This is the open-topped body of a 355 V battery slung under a test car's floor. Datum: centre of the module seat, x along the car to the tail, y across to the right, z up.

- Lid joint at z = 178, 824 x 1,028; M6 screws at y = ±495, every 127 from x = -381 to 381.
- Hung by M12 bolts at x = -330, -70, 300, y = ±495, through steel rails 32 x 8 under the joint.
- Cross walls, 940 wide, at x = 0 and ±385.
- Eight 21 kg modules at x = ±194, y = -215, -23, 169, 361; M8 at x ±140 from each centre.
- M6 pairs, y ±32, at y = -390, x = -300, 70, 127, 190, 310.
- Drains M12 at (±30, -440).
- Side boxes, M6, centres (x, z): left (-220, 122), pair 110 along x; (-113, 104), pair 80 upright; (130, 90), 220 x 90. Right (118, 90), 190 x 90.
- Sockets, left: 16 mm at (-113, 90), (-113, 118), (110, 110), (180, 110); 12 mm at (50, 110).
- Screws and sockets that pass the floor or the side walls are set in sealant.
- The whole battery weighs 210 kg, at 3 g; rain. One a year.

Water must stay out and 6.2 kN must hang from six bolts, so I want few seams. One 3 mm blank of 5052-H32 makes the floor, both side walls and both rims with four bends. Only the ends stay open, for the cross walls to close. 5052 takes the 4 mm inside radius without cracking and welds well.

The walls stand 940 apart inside, to suit the cross walls. The rims turn outward to y = ±514, level with the lid's edge. Their flat underside starts at 477 and the rails at 479, so the rails clear the bend and spread the bolts' load along the rim.

The modules' screws fall 54 mm from the middle wall and 51 from the end ones. The thin floor is therefore loaded close to where it is held.

All holes are laser-cut in the flat, including those of the side boxes. One blank of about 1,373 x 824 needs no tool of its own, which suits a single piece.

CAD program (FreeCAD, mm):

```python
"""Battery tray. z = 0 is the floor's underside, 3 below the module seat; x runs across the car to the left, y to the tail."""

import FreeCAD as App
import Part
from FreeCAD import Vector

EDGE_BREAK = 0.3  # what is longer than the tumbler has its edges chamfered or brushed
CLEAR = {3: 3.4, 4: 4.5, 5: 5.5, 6: 6.6, 8: 9, 10: 11, 12: 13.5, 16: 16.5}
FOOT_X, SEAT_FRONT_X, SEAT_REAR_X = -330, -70, 300
PANEL_T, BEND_R = 3, 4
PACK_X = 412
PACK_Y = 470
PACK_H = 178
PACK_FLANGE = 44
PACK_BOLT_Y = 495
DRAIN_D = 12.5
MODULE_X = 194
MODULE_Y = (-215, -23, 169, 361)
CORNER_R = 8


def grid(x, y):
    return [(i * x / 2, j * y / 2) for i in (-1, 1) for j in (-1, 1)]


def shifted(points, x, y):
    return [(p[0] + x, p[1] + y) for p in points]


PAIR_SCREWS = [(0, -32), (0, 32)]
PACK_BOLTS, PACK_LID_SCREWS = ([(x, side * PACK_BOLT_Y) for x in xs for side in (-1, 1)] for xs in ((FOOT_X, SEAT_FRONT_X, SEAT_REAR_X), range(-381, 382, 127)))


def holes(d, points):
    """Upright holes through the floor or the rim."""
    return [Part.makeCylinder(d / 2, PACK_H + PANEL_T + 2, Vector(x, y, -1)) for x, y in points]


def wall_holes(d, side, points):
    """Holes through one wall; a point is (place along the wall, height over the floor)."""
    return [Part.makeCylinder(d / 2, PANEL_T + 2, Vector(-side * (PACK_Y - 1), x, z + PANEL_T), Vector(-side, 0, 0)) for x, z in points]


MODULES = [(end * MODULE_X, y) for end in (-1, 1) for y in MODULE_Y]
MODULE_SCREWS = [(-140, 0), (140, 0)]
CONTACTOR_AT, FUSE_AT, PRECHARGE_AT, MONITOR_AT = [(190, -390), (310, -390)], (70, -390), (127, -390), (-300, -390)
DRAINS = [(-30, -440), (30, -440)]
CONVERTER_AT = (-220, 122)
CONVERTER_SCREWS = [(-55, 0), (55, 0)]
SERVICE_AT = (-113, 104)
SERVICE_SCREWS = [(0, -40), (0, 40)]
JUNCTION_AT = (130, 90)
JUNCTION_SCREWS = grid(220, 90)
AUXILIARY_AT = (118, 90)
AUXILIARY_SCREWS = grid(190, 90)
SERVICE_PORTS, JUNCTION_PORTS = [(0, -14, 16), (0, 14, 16)], [(-20, 20, 16), (50, 20, 16), (-80, 20, 12)]


def bend_edges(shape, corners):
    """The edges along y that pass through the given (distance from the middle, height) corners."""
    return [e for e in shape.Edges
            if abs(e.CenterOfMass.y) < 1e-4
            and any(abs(abs(e.CenterOfMass.x) - x) < 1e-4 and abs(e.CenterOfMass.z - z) < 1e-4 for x, z in corners)]


# section across the car: floor, walls and rims
outer, edge, top = PACK_Y + PANEL_T, PACK_Y + PACK_FLANGE, PACK_H + PANEL_T
half = [(outer, 0), (outer, PACK_H), (edge, PACK_H), (edge, top), (PACK_Y, top), (PACK_Y, PANEL_T)]
section = half + [(-x, z) for x, z in reversed(half)]
points = [Vector(x, -PACK_X, z) for x, z in section]
tray = Part.Face(Part.makePolygon(points + points[:1])).extrude(Vector(0, 2 * PACK_X, 0))

# bends
tray = tray.makeFillet(BEND_R, bend_edges(tray, [(PACK_Y, PANEL_T), (outer, PACK_H)]))
tray = tray.makeFillet(BEND_R + PANEL_T, bend_edges(tray, [(outer, 0), (PACK_Y, top)]))

# rim corners
tray = tray.makeFillet(CORNER_R, [e for e in tray.Edges if abs(e.Length - PANEL_T) < 1e-4 and abs(e.CenterOfMass.x) > edge - 0.01])

# the cut edges that a hand meets on both faces of the sheet: its outline
rims = [e for e in tray.Edges
        if e.Length > PANEL_T + 0.1
        and (abs(e.CenterOfMass.y) > PACK_X - CORNER_R or abs(e.CenterOfMass.x) > edge - CORNER_R)]
tray = tray.makeChamfer(EDGE_BREAK, rims)

floor = [p for at in MODULES for p in shifted(MODULE_SCREWS, *at)]
small = [p for at in (*CONTACTOR_AT, FUSE_AT, PRECHARGE_AT, MONITOR_AT) for p in shifted(PAIR_SCREWS, *at)]
ports = shifted(SERVICE_PORTS, *SERVICE_AT) + shifted(JUNCTION_PORTS, *JUNCTION_AT)
wall_screws = shifted(CONVERTER_SCREWS, *CONVERTER_AT) + shifted(SERVICE_SCREWS, *SERVICE_AT) + shifted(JUNCTION_SCREWS, *JUNCTION_AT)

tools = [
    *holes(CLEAR[8], [(-y, x) for x, y in floor]),
    *holes(CLEAR[12], [(y, x) for x, y in PACK_BOLTS]),
    *holes(CLEAR[6], [(-y, x) for x, y in small] + [(y, x) for x, y in PACK_LID_SCREWS]),
    *wall_holes(CLEAR[6], -1, wall_screws),
    *wall_holes(CLEAR[6], 1, shifted(AUXILIARY_SCREWS, *AUXILIARY_AT)),
    *wall_holes(18, -1, ports),
    *holes(DRAIN_D, [(-y, x) for x, y in DRAINS]),
]

result = tray.cut(tools).removeSplitter()
Part.show(result)
```
